Eighteen lithium pouch cells, each 12.8 mm thick with faces 90 mm wide and 284 mm high, stand side by side in a drone's battery, and something has to fill each gap between them while they swell by up to 9 % with age. Cells and gaps together may take 256 mm, and a cushion at each end of the row, 8 mm thick when free and 5.5 mm when fitted, shares the swelling. The filler must not chafe the pouches in vibration or conduct; 3,400 pieces a year.

The filler has to yield by a known amount and press evenly, which suits a sheet of soft foam over the whole face of the cell. It is 90 × 284 mm, so no edge presses a line into the pouch, and the corners are rounded 3 mm.

Thickness follows from the swelling. Eighteen cells grow by 18 × 12.8 × 0.09 = 20.7 mm. Seventeen sheets of 1.5 mm and the two end cushions offer 25.5 + 11 = 36.5 mm, of which the swelling leaves 15.8 mm. Free, that foam is 25.5 + 16 = 41.5 mm thick, so it is squeezed by 62 %. With 1 mm sheets it would be 78 %, where foam turns hard and loads the cells. The row comes to 18 × 12.8 + 25.5 = 256 mm, inside its room.

At 3,400 a year and one plain outline, a steel-rule die is cheap and fast, and it leaves no burnt edge against the pouch.

CAD program (CadQuery, mm):

```python
"""Cell spacer."""

import cadquery as cq

CELL = (12.8, 90, 284)
SPACER_T = 1.5

result = (
    cq.Workplane("XY")
    .box(CELL[1], CELL[2], SPACER_T, centered=(True, False, False))
    .edges("|Z")
    .fillet(3)
)
```
